This is the body of a belt-driven linear axis that also bridges a machine. Datum: its base face and mid-plane. It fills the 1,810 mm between two end blocks, 56 wide and 54 high. Each block brings four M4 screws, reaching 10 mm in, at 20.5 either side and 40 up, and at 10 either side and 8.5 up. Two 3 mm dowels, standing out 5 mm, sit at 16 either side and 11 up.

A 15 mm profile rail seats 27.5 up, with 45 M3 screws at 40 pitch; its runners are 32 wide. A 15 mm belt returns 17.7 up. The carriage passes 47 up. Stops and a sensor fix along both sides, 16 up, and feet and a cable chain's tray along the middle of the base, all with slot 6 nuts. The base faces sideways, on feet 1,660 apart; a 9 kg head crosses. Sag under it: 1 mm at most. 100 a year.

Everything here runs the full length: rail seat, belt path, nut slots. That calls for an extruded section, in 6063-T6, sawn to 1,810 mm and anodised.

It is 50 wide and 44 high, which stays under the carriage. The rail lies in an open channel whose lips are 33.5 mm apart, 0.75 mm clear of the runners on each side. Below it a closed tunnel, 33 mm wide and from 14 to 21.5 up, shields the returning belt. The web between is 6 mm thick and takes the M3 threads right through.

Lying on its side, the section offers about 250,000 mm⁴. The head sinks it 88 x 1,660³ / (48 x 69,000 x 250,000) = 0.5 mm.

The ends are tapped M4 12 mm deep, so the screws don't bottom. The dowel holes are reamed 3.1 mm and 6 mm deep: the pins slip in despite small pitch errors and only place the block, while the screws carry the load.

CAD program (FreeCAD, mm):

```python
"""X beam."""

import math
import FreeCAD as App
import Part
from FreeCAD import Vector

DOWN = Vector(0, 0, -1)
RIGHT = Vector(1, 0, 0)
LEFT = Vector(-1, 0, 0)
BOTH = (-1, 1)
TAP_DRILL = {3: 2.5, 4: 3.3, 5: 4.2, 6: 5, 8: 6.8, 12: 10.2}
DOWEL_SLIP = 0.1
REAM_STOCK = 0.2
BEAM_W, BEAM_H, BEAM_SLOT_Z, BEAM_LIP = 50, 44, 16, 1.6
BEAM_PORTS = ((-20.5, 40), (20.5, 40), (-10, 8.5), (10, 8.5))
BEAM_DOWELS = ((-16, 11), (16, 11))  # clock the end blocks
BLOCK_L = 50
RAIL_Z = 27.5
RAIL_PITCH = 40
SPAN = {"Y": 900, "X": 1860, "Z": 354}
RAIL_HOLES = {"Y": 21, "X": 45, "Z": 8}


def rod(d, at, along, length):
    return [Part.makeCylinder(d / 2, length, spot, along) for spot in at]


def drill(body, spots, along, d, depth, thread=0, ream=0):
    """Like holes, entered at spots. With a thread depth, d is the thread's size; ream is a reamed depth."""
    drill_size = TAP_DRILL[d] if thread else round(d - REAM_STOCK, 1) if ream else d
    body = body.cut(rod(drill_size, spots, along, depth))
    if thread or ream:
        body = body.cut(rod(d, spots, along, thread or ream))
    return body


def outline(*corners):
    """A face through corners (y, z) or (y, z, radius), at the beam's near end."""
    spots, arcs = [Vector(BLOCK_L / 2, c[0], c[1]) for c in corners], []
    for k, corner in enumerate(corners):
        here, radius = spots[k], corner[2] if len(corner) > 2 else 0
        if not radius:
            arcs.append((here,))
            continue
        a = (spots[k - 1] - here).normalize()
        b = (spots[(k + 1) % len(spots)] - here).normalize()
        half = a.getAngle(b) / 2
        reach = radius / math.tan(half)
        middle = here + (a + b).normalize() * (radius / math.sin(half) - radius)
        arcs.append((here + a * reach, middle, here + b * reach))
    edges = []
    for arc, following in zip(arcs, arcs[1:] + arcs[:1]):
        if len(arc) == 3:
            edges.append(Part.Arc(*arc).toShape())
        edges.append(Part.LineSegment(arc[-1], following[0]).toShape())
    return Part.Face(Part.Wire(edges))


def mirrored(half):
    """The corners of a whole outline from those at positive y."""
    return [*half, *[(-c[0], *c[1:]) for c in reversed(half)]]


def beam_section():
    """Corners of the module's extrusion, and of the belt tunnel and the two corner voids."""
    side, lip, z = BEAM_W / 2, BEAM_W / 2 - BEAM_LIP, BEAM_SLOT_Z
    under = [(3.5, 6), (5.5, 4), (5.5, BEAM_LIP), (3.1, BEAM_LIP), (3.1, 0), (side, 0, 1)]
    slot = [(side, z - 3.1), (lip, z - 3.1), (lip, z - 5.5), (21, z - 5.5), (19, z - 3.5), (19, z + 3.5), (21, z + 5.5), (lip, z + 5.5), (lip, z + 3.1), (side, z + 3.1)]
    top = [(side, BEAM_H, 1.5), (16.75, BEAM_H, 0.5), (16.75, 35.5), (22.5, 33), (22.5, 24.5, 1), (8, 24.5), (8, RAIL_Z)]
    tunnel = [(5.5, 8.5, 1), (5.5, 14), (16.5, 14, 1), (16.5, 21.5, 1)]
    return mirrored(under + slot + top), [mirrored(tunnel), *[[(s * y, z, 1) for y, z in ((14.5, 2.5), (22.5, 2.5), (22.5, 8), (14.5, 8))] for s in BOTH]]


def rail_holes(axis):
    return [(k - (RAIL_HOLES[axis] - 1) / 2) * RAIL_PITCH for k in range(RAIL_HOLES[axis])]


axis = "X"

corners, voids = beam_section()
length = Vector(SPAN[axis] - BLOCK_L, 0, 0)
bar = outline(*corners).extrude(length)
bar = bar.cut([outline(*void).extrude(length) for void in voids])

bar = drill(bar, [Vector(SPAN[axis] / 2 + x, 0, RAIL_Z) for x in rail_holes(axis)], DOWN, 3, 6, thread=6)
for x, way in ((BLOCK_L / 2, RIGHT), (SPAN[axis] - BLOCK_L / 2, LEFT)):
    bar = drill(bar, [Vector(x, *p) for p in BEAM_PORTS], way, 4, 16, thread=12)
    bar = drill(bar, [Vector(x, *p) for p in BEAM_DOWELS], way, 3 + DOWEL_SLIP, 6.2, ream=6)

result = bar.removeSplitter()
Part.show(result)
```
